The bar that carries the two swinging knives of a rotary mower is yours to design. It turns at 2250 rpm and will hit stones. We build 400 machines a year.

Heights are measured down from the underside of the holder, a steel channel 86 mm wide inside and 244 mm long, which the bar is bolted up against. A 52 mm spigot on the axis passes through both. M10 bolts sit 45 and 100 mm either side of it, with washers and heads 8.4 mm high under the bar.

The knives pivot at 285 mm radius on bushes. Each bush bears upward at 19.5 mm down, and has a 19.9 mm spigot, 8 mm long with a 0.5 mm root radius. A nut with a 26 mm flange clamps it from above. Knife and bush together pull outward with 5.7 kN. The knives' top face is 19.9 mm down, and the bolt heads must stay above it.

The bar is 9.5 mm S355 plate, laser-cut and folded, 76 mm wide and 626 mm long when finished. The plate is thicker than the spigot is long, so the nut clamps on the bar and not on the spigot.

A flat bar would bear at 9.5 mm, so the ends are cranked down by 10 mm, between 160 and 220 mm from the axis. The bolt heads then end 2 mm above the knives.

The pull of a knife and of the bar's own end is about 18 kN where the holder stops. That is 25 MPa, and the offset of about 9.7 mm adds 152 MPa in bending: 177 in all, against a yield of 355.

The knife seats are drilled and reamed to 20 mm after folding, so that both end up at the same radius. A small chamfer clears the spigot's root. The bar is zinc-plated, because paint under the bolts would creep and loosen them.

The part in CadQuery (millimetres):

```python
"""Blade bar. Z points up from the underside of the bar's middle, which lies 9.53 mm below the underside of the holder."""

from math import atan2, tan
import cadquery as cq

SIDES = (-1, 1)
PLATE_10 = 9.53
BEND_R = {PLATE_10: 25}
CLEAR = {3: 3.4, 4: 4.5, 5: 5.5, 6: 6.6, 8: 9, 10: 11, 12: 13.5}
KNIFE_PIVOT = 285
KNIFE_SPIGOT = 20
KNIFE_SEAT_MOUTH = KNIFE_SPIGOT + 1.2
BAR_W, BAR_CRANK, BAR_KNEES, BAR_BOLTS, CLUTCH_SPIGOT = 76, 10, (160, 220), (45, 100), 52

end, (a, b) = KNIFE_PIVOT + 28, BAR_KNEES
t, r = PLATE_10, BEND_R[PLATE_10]
shift = t * tan(atan2(BAR_CRANK, b - a) / 2)  # the upper knees lie this much further out

under = [(-end, -BAR_CRANK), (-b, -BAR_CRANK), (-a, 0), (a, 0), (b, -BAR_CRANK), (end, -BAR_CRANK)]
over = [
    (end, t - BAR_CRANK),
    (b + shift, t - BAR_CRANK),
    (a + shift, t),
    (-a - shift, t),
    (-b - shift, t - BAR_CRANK),
    (-end, t - BAR_CRANK),
]

# Cranked plate: outsides of the bends, insides of the bends, then the rounded ends
bar = cq.Workplane("XZ").polyline(under + over).close().extrude(BAR_W / 2, both=True)
bar = (
    bar.edges("|Y")
    .filter(lambda e: abs(e.Center().x) < end - 1 and abs(e.Center().z) > 9)
    .fillet(r + t)
)
bar = (
    bar.edges("|Y")
    .filter(lambda e: abs(e.Center().x) < end - 1 and abs(e.Center().z) < 1)
    .fillet(r)
)
bar = bar.edges("|Z").fillet(28)

# Clutch spigot and bolts
bar = (
    bar.faces(">Z")
    .workplane(origin=(0, 0, 0))
    .hole(CLUTCH_SPIGOT + 0.3)
    .pushPoints([(s * x, 0) for s in SIDES for x in BAR_BOLTS])
    .hole(CLEAR[10])
)

# Knife spigots, with the mouths of their seats on the underside
bar = (
    bar.faces("<Z")
    .workplane(origin=(0, 0, 0))
    .pushPoints([(s * KNIFE_PIVOT, 0) for s in SIDES])
    .cskHole(KNIFE_SPIGOT, KNIFE_SEAT_MOUTH, 90)
)

result = bar
```
